At each end of a tape-following vehicle, one bracket carries two sensors and must drop out below, with both, for service. It must not disturb the tape's magnetic field.

Datum: the plane of the sensors' backs, x from the middle, z 0 at the underside of the floor plate. The floor is at z −15.
- Guide sensor: 170 wide, 30 high, 170 g; M4 threads at x ±60, z 25. Its height must be adjustable by 5 mm up and down.
- Obstacle sensor: 34 wide, 76 high, 80 g; M4 threads at x 0, z 83 and 107. Its lead leaves the back at z 126.
- Floor plate: M4 threads at x ±107, 12 mm behind the datum. Beyond x ±100 the plate's edge is 5 mm behind it; between, a bay for the guide sensor and its screw heads sets the edge at least 22 mm back.

Caster seats leave 234 mm of width. Allow for 5 g shocks along the travel. 400 a year.

Steel is out because of the tape's field, so this is 2.28 mm aluminium 5052-H32, laser cut and folded. At 230 mm it fits the width.

The web is an upside-down T. A bar up to z 42 backs the guide sensor, and a 40 mm mast backs the obstacle sensor. The mast ends at z 117, below that sensor's lead.

Two ears fold back under the floor plate. After two screws the bracket comes straight down with both sensors. The web passes the plate's edge with 2.7 mm to spare.

Upright slots, 10 mm between end centres, give the guide sensor its ±5 mm. The obstacle sensor has plain 4.5 mm holes.

At 5 g the sensors push with 8.3 N at z 25 and 3.9 N at z 95, and the bracket's own 77 g with 3.8 N at z 34, or 0.71 N m in all. Two ears, each with 11.5 mm of metal beside its screw hole, see 710/(2 × 11.5 × 2.28²/6) = 36 MPa.

The model, in build123d:

```python
"""Sensor bracket. The sensors stand against y = 0. Its ears point inward and lie under the floor plate, z = 0, so that it drops out with both sensors."""

from build123d import *

T_ALU, R_ALU = 2.28, 2.5
CLEAR = {3: 3.4, 4: 4.5, 5: 5.5, 6: 6.6}
CLEARANCE = 15  # height of z = 0 over the floor, from which the Z and TOP sizes are measured
SENSOR_BACK = 53  # from an end face to the sensors' backs
GUIDE_Z = 40
GUIDE_SCREW_X = 60
GUIDE_ADJUST = 5
EYE_Z = 110
EYE_SCREW_PITCH = 24
SENSOR_BAR_W, SENSOR_BAR_TOP, SENSOR_MAST_W, SENSOR_MAST_TOP = 230, 57, 40, 132
EAR_W, EAR_L, EAR_SCREW_INSET = 16, 20, 65
EAR_SCREW_X = (SENSOR_BAR_W - EAR_W) / 2
SIDES = (1, -1)


def bent(path, thickness, radius):
    """Section of a sheet that is bent at right angles: one face follows the path, and the metal lies to its left."""
    points = [Vector(p) for p in path]
    lefts = [Vector(0, 0, 1).cross(b - a).normalized() for a, b in zip(points, points[1:])]
    shifts = [lefts[0], *(a + b for a, b in zip(lefts, lefts[1:])), lefts[-1]]
    others = [p + shift * thickness for p, shift in zip(points, shifts)]
    turns_left = [a.cross(b).Z > 0 for a, b in zip(lefts, lefts[1:])]
    with BuildSketch() as section:
        with BuildLine():
            FilletPolyline(*points, radius=[radius + thickness if left else radius for left in turns_left])
            FilletPolyline(*others, radius=[radius if left else radius + thickness for left in turns_left])
            Line(points[0], others[0])
            Line(points[-1], others[-1])
        make_face()
    return section.sketch


with BuildPart() as bracket:
    with BuildSketch(Plane.XZ) as web:
        with Locations((0, R_ALU)):
            Rectangle(SENSOR_BAR_W, SENSOR_BAR_TOP - CLEARANCE - R_ALU, align=(Align.CENTER, Align.MIN))
            Rectangle(SENSOR_MAST_W, SENSOR_MAST_TOP - CLEARANCE - R_ALU, align=(Align.CENTER, Align.MIN))
        fillet(web.vertices().filter_by_position(Axis.Y, R_ALU + 1, SENSOR_MAST_TOP), 5)
        with Locations(*[(s * GUIDE_SCREW_X, GUIDE_Z - CLEARANCE) for s in SIDES]):
            SlotCenterToCenter(2 * GUIDE_ADJUST, CLEAR[4], rotation=90, mode=Mode.SUBTRACT)
        with Locations(*[(0, EYE_Z - CLEARANCE + s * EYE_SCREW_PITCH / 2) for s in SIDES]):
            Circle(CLEAR[4] / 2, mode=Mode.SUBTRACT)
    extrude(amount=-T_ALU)
    ear = bent([(0, 2 * R_ALU), (0, -T_ALU), (EAR_L, -T_ALU)], T_ALU, R_ALU)
    for s in SIDES:
        extrude(Plane.YZ.offset(s * EAR_SCREW_X) * ear, amount=EAR_W / 2, both=True)
    fillet(bracket.edges().filter_by(Axis.Z).group_by(Axis.Y)[-1], 3)
    with Locations(*[(s * EAR_SCREW_X, EAR_SCREW_INSET - SENSOR_BACK) for s in SIDES]):
        Hole(CLEAR[4] / 2)

result = bracket.part
```
